This part closes the open side of a robot's upper-arm beam, on which cables lie. The beam's rim follows two round ends, of radius 146 at the shoulder and 106 at the elbow, 780 mm apart and joined by hollow flanks of radius 1,520. It is 21 mm wide, with 24 M6 threads 11 mm inside its edge. The beam's floor is 26 mm below the rim, and rubber cable grips 64 mm high stand on it and need a light squeeze. A conduit of Ø34.5, with a least bend of 108, comes out close to each joint's axis; its holders stand on the floor 134 and 670 mm from the shoulder and are 44 high. The same part must fit the left and the right beam, so 120 are needed a year. Dust and knocks are to be expected.

A closed box is stiffer than an open tray, so the cover is a structural casting in A356 on the same outline as the beam, not a sheet lid. It is cast face down in sand, then faced on both sides and drilled.

It is 45 mm high with an 8 mm roof. That leaves 37 + 26 = 63 mm over the beam's floor, which as drawn squeezes the 64 mm grips by 1 mm and clears the holders. But the roof's underside and the beam's floor both stay as cast, each good to about ±1 mm, so the squeeze can be anything from 3 mm down to a gap of 1 mm. The roof's depth inside the cover and each grip's height over the beam's rim are therefore measured with a depth gauge before the cover goes on, and a grip that would be squeezed by less than 0.5 mm gets a 2 mm rubber strip on top. With the strip the squeeze is 1 to 2.5 mm, without it 0.5 to 3 mm, so no grip is left loose. Laying the cover on to feel for a gap would not do: it can ride on one grip and hide the other. A 45° bevel takes off the outer edge.

Over each joint is a window, round about the axis with a nose toward the middle of the beam. The conduit rises through it in its bend: the window's radius is 72 mm at the shoulder and 52 mm at the elbow.

The part is symmetrical about its length, so one pattern serves both sides. The 24 screws sit in counterbores with 20 mm under the heads. These cut into the cast bevel, so their rims are brushed by hand.

CAD program (build123d, mm):

```python
"""Beam cover."""

import math
from dataclasses import dataclass
from functools import cache
from build123d import *

UPPER_ARM = 780
BEAM_R0, BEAM_R1, BEAM_WAIST = 146, 106, 1520  # ends, and radius of the flanks
BEAM_RIM = 21
COVER_T, COVER_CHAMFER, COVER_WALL = 45, 19, 8
COVER_INSET, COVER_SEAT = 11, 20
COVER_ROWS = (61, 173, 281, 393, 503, 609, 715)
COVER_ANGLES = (100, 140, 180, 220, 260), (-78, -39, 0, 39, 78)
WINDOWS = (72, 142, 34, 16), (52, 79, 26, 10)  # radius, length, half width and corner of the nose
DRAFT = 1.5
CLEARANCE = {3: 3.4, 4: 4.5, 5: 5.5, 6: 6.6, 8: 9, 10: 11, 12: 13.5, 16: 17.5}
COUNTERBORE = {3: 6.5, 4: 8, 5: 9.5, 6: 11, 8: 15, 10: 18, 12: 20, 16: 25}
UP, DOWN = (0, 0, 1), (0, 0, -1)


@dataclass(frozen=True)
class Size:
    """One size of gearbox. z is the output axis, the cam lies along x at y = centres, the belt case on -x."""

    tag: str
    half: float  # housing: half width, reach on the cam's side, half thickness
    back: float
    top: float
    corners: tuple  # chamfers, front and back
    notch: tuple  # floor, width on three sides, width on the cam's side, root radius
    mount: tuple  # screw, front holes, back holes (x, y)
    ring: tuple  # outside, outer face, spanner hole
    flange: tuple  # inner face, outer face, spigot, outside
    lug: tuple  # width, screw, screw length
    oil: tuple  # thread, length, head
    cap: tuple  # cam bush: flange, its thickness, hole circle, screw, screw length
    plug: tuple  # thread, pitch, nose, pin circle, pin hole
    dowels: tuple  # between the housing and what carries it: diameter, length, places
    centres: float
    turret: tuple  # pitch radius of the rollers, face
    turret_screws: tuple  # screw, radius, thickness of the collar that they pass, count
    cam: tuple  # half length of the rib, shank, room in the housing, which is 3 larger than the rib
    chamber: float
    ring_thread: tuple  # diameter, pitch
    ring_pilot: tuple  # diameter, inner end, O-ring cord, middle of its groove
    ring_recess: float
    ring_lock: int  # set screw
    hub: tuple  # bore, shoulder, far end
    bearing: tuple  # ISO 355 number, bore, outside, width, inner face, grams
    cage_room: tuple  # behind its cup, where the cage stands proud: the bearing's least abutment diameter, and depth
    seal: tuple  # outside, width, inner face
    cam_bearing: tuple  # steep tapers where the arm's weight is thrust on the cam
    cup_room: float  # in the bush, behind the cup, for setting the plug
    cam_seal: float
    bush: tuple  # spigot, O-ring cord, middle of its groove, screws
    cam_end: tuple  # diameter, length, key width, key length, screw
    belt: tuple  # pitch, width, teeth of the motor's pulley, the cam's pulley and the idlers
    pulley: tuple  # from and to, measured from the housing
    idler: tuple  # journal, disc, its height over the lid, bolt, bolt length, throw, pin hole

    @property
    def hub_r(self):
        return self.bearing[1] / 2

    @property
    def lug_r(self):
        return round((self.hub[0] + self.bearing[1]) / 4)

    @property
    def case_pilot(self):
        """The nose of the seal plug, which centres the case on the cam."""
        return self.plug[0] - 2 * self.plug[1]


LARGE = Size(
    "Large", half=146, back=194, top=82, corners=(28, 4), notch=(66, 138, 88, 10), mount=(16, 117, (84, 178)),
    ring=(284, 112, 10), flange=(122, 140, 164, 292), lug=(22, 10, 35), oil=(24, 16, 50),
    cap=(124, 25, 104, 6, 25), plug=(72, 1.5, 5, 59, 5),
    dowels=(12, 24, ((-124, 130), (56, 160))), centres=125, turret=(100, 36), turret_screws=(8, 83, 9, 10), cam=(52, 44, 82), chamber=126,
    ring_thread=(220, 2), ring_pilot=(222, 54, 3, 59.5), ring_recess=244, ring_lock=8,
    hub=(94, 146, 120), bearing=(32926, 130, 180, 32, 38, 2400), cage_room=(167, 6), seal=(160, 12, 78),
    cam_bearing=(31307, 35, 80, 22.75, 100, 520), cup_room=4, cam_seal=47, bush=(92, 2.5, 112, 12), cam_end=(28, 43, 8, 36, 8),
    belt=(5, 30, 24, 90, 22), pulley=(24, 58), idler=(17, 48, 3, 10, 70, 1.5, 5))
MIDDLE = Size(
    "Middle", half=105, back=150, top=64, corners=(13, 6), notch=(52, 91, 56, 8), mount=(12, 84, (59, 132)),
    ring=(202, 92, 8), flange=(98, 113, 116, 210), lug=(18, 8, 25), oil=(20, 12, 38),
    cap=(90, 10, 77, 4, 12), plug=(58, 1.5, 9, 47, 4),
    dowels=(8, 20, ((-88, 100), (88, 100))), centres=88, turret=(70, 24), turret_screws=(6, 58.5, 7, 9), cam=(38, 32, 65), chamber=93,
    ring_thread=(155, 2), ring_pilot=(157, 42, 2.5, 46.5), ring_recess=172, ring_lock=6,
    hub=(68, 106, 100), bearing=(32919, 95, 130, 23, 28, 880), cage_room=(121, 5), seal=(120, 12, 58),
    cam_bearing=(31305, 25, 62, 18.25, 60, 260), cup_room=3, cam_seal=35, bush=(69, 2, 87, 12), cam_end=(20, 33, 6, 28, 6),
    belt=(5, 25, 18, 72, 18), pulley=(20, 48), idler=(12, 42, 4, 6, 60, 1.5, 4))


def polar(r, angle):
    return r * math.cos(math.radians(angle)), r * math.sin(math.radians(angle))


def at_z(z, points):
    return [(x, y, z) for x, y in points]


def lean_in(height):
    return height * math.tan(math.radians(DRAFT))


@dataclass(frozen=True)
class Holes:
    """A pattern of like holes. out points from the mouths into the open."""

    mouths: list
    out: tuple
    d: float
    depth: float
    thread: tuple = None  # diameter, pitch, depth
    sink: tuple = None  # counterbore: diameter, depth
    reamed: bool = False
    screw: int = 0
    chamfer: float = 0  # at the mouth
    pointed: bool = False  # the drill's point is drawn

    def places(self, depth=0):
        return [Plane(p, z_dir=self.out).location * Pos(0, 0, -depth) for p in self.mouths]

    @property
    def mouth(self):
        return (self.sink or self.thread or [self.d])[0]

    @property
    def seats(self):
        return self.places(self.sink[1] if self.sink else 0)


def passing(mouths, out, m, depth, sink=0, chamfer=0):
    return Holes(mouths, out, CLEARANCE[m], depth, sink=(COUNTERBORE[m], sink) if sink else None, screw=m, chamfer=chamfer)


def drill_point(size, angle=140):
    return size / 2 / math.tan(math.radians(angle / 2))


def drill(holes):
    """Cuts the patterns from the part that is being built."""
    tools = []
    for h in holes.values():
        steps = [(h.d, h.depth)] + [(s[0], s[-1]) for s in (h.thread, h.sink) if s]
        tool = Solid.make_cylinder(h.d / 2, h.depth, Plane.XY.offset(-h.depth))
        for d, depth in steps[1:]:
            tool = tool.fuse(Solid.make_cylinder(d / 2, depth, Plane.XY.offset(-depth)))
        if h.chamfer:
            tool = tool.fuse(Solid.make_cone(h.mouth / 2, h.mouth / 2 + h.chamfer, h.chamfer, Plane.XY.offset(-h.chamfer)))
        if h.pointed:
            tool = tool.fuse(Solid.make_cone(h.d / 2, 0, drill_point(h.d, 118), Plane((0, 0, -h.depth), z_dir=DOWN)))
        tools += [place * tool for place in h.places()]
    add(tools, mode=Mode.SUBTRACT)


def finished(builder, **notes):
    """The part, with the notes that are passed in attached to it; here, its hole pattern."""
    part = builder.part
    vars(part).update(notes)
    return part


def blend(*levels, mode=Mode.ADD):
    """Straight walls through (z, face) levels."""
    loft([Pos(0, 0, z) * face for z, face in levels], ruled=True, mode=mode)


def flank_centre(r0, r1, length, flank):
    x = ((r0 + flank) ** 2 - (r1 + flank) ** 2 + length**2) / (2 * length)
    return Vector(x, math.sqrt((r0 + flank) ** 2 - x * x))


def waisted(r0, r1, length, flank, inset=0):
    """Two round ends joined by hollow flanks."""
    centre, end = flank_centre(r0, r1, length, flank), Vector(length, 0)
    a, b = centre.normalized() * (r0 - inset), end + (centre - end).normalized() * (r1 - inset)
    waist = Vector(centre.X, centre.Y - flank - inset)
    low = lambda p: Vector(p.X, -p.Y)
    with BuildSketch(mode=Mode.PRIVATE) as sketch:
        with BuildLine():
            ThreePointArc(a, (inset - r0, 0), low(a))
            ThreePointArc(low(a), low(waist), low(b))
            ThreePointArc(low(b), (length + r1 - inset, 0), b)
            ThreePointArc(b, waist, a)
        make_face()
    return sketch.sketch.face()


BEAM_ENDS = (LARGE, 0, BEAM_R0), (MIDDLE, UPPER_ARM, BEAM_R1)


def beam_plan(inset=0):
    return waisted(BEAM_R0, BEAM_R1, UPPER_ARM, BEAM_WAIST, inset)


def cover_points():
    centre, r = flank_centre(BEAM_R0, BEAM_R1, UPPER_ARM, BEAM_WAIST), BEAM_WAIST + COVER_INSET
    flanks = [(x, way * (centre.Y - math.sqrt(r * r - (x - centre.X) ** 2))) for x in COVER_ROWS for way in (-1, 1)]
    return flanks + [(x + u, v) for (_, x, end), angles in zip(BEAM_ENDS, COVER_ANGLES) for u, v in (polar(end - COVER_INSET, a) for a in angles)]


def window_plan(r, length, half, corner, grow=0):
    """Round about the axis, with a nose toward +x."""
    r, length, half = r + grow, length + grow, half + grow
    touch = polar(r, math.degrees(math.atan2(half, length) + math.acos(r / math.hypot(length, half))))
    with BuildSketch(mode=Mode.PRIVATE) as sketch:
        with BuildLine():
            ThreePointArc(touch, (-r, 0), (touch[0], -touch[1]))
            Polyline((touch[0], -touch[1]), (length, -half), (length, half), touch)
        make_face()
        fillet(sketch.vertices().group_by(Axis.X)[-1], corner + grow)
    return sketch.sketch.face()


def cover_room(stock=0):
    roof = COVER_T - COVER_WALL
    with BuildPart(mode=Mode.PRIVATE) as p:
        blend((-stock, beam_plan(BEAM_RIM - lean_in(stock))), (roof, beam_plan(BEAM_RIM + lean_in(roof))))
        fillet(p.edges().group_by(Axis.Z)[-1], 4)
    return p.part


@cache
def cover_casting(stock=0):
    band, roof = COVER_T - COVER_CHAMFER, COVER_T - COVER_WALL
    with BuildPart() as p:
        blend((-stock, beam_plan(-lean_in(stock))), (band, beam_plan(lean_in(band))), (COVER_T + stock, beam_plan(COVER_CHAMFER + lean_in(band) + stock)))
        add(cover_room(stock), mode=Mode.SUBTRACT)
        for sizes, place in zip(WINDOWS, (Pos(), Pos(UPPER_ARM, 0) * Rot(0, 0, 180))):
            levels = (roof - 1, -0.3), (COVER_T - 2, 0), (COVER_T + 4, 6)
            blend(*[(z, place * window_plan(*sizes, grow)) for z, grow in levels], mode=Mode.SUBTRACT)
    return p.part


@cache
def make_beam_cover():
    holes = dict(screws=passing(at_z(COVER_T, cover_points()), UP, 6, COVER_T, sink=COVER_T - COVER_SEAT))
    with BuildPart() as p:
        add(cover_casting())
        drill(holes)
    return finished(p, holes=holes)


result = make_beam_cover()
```
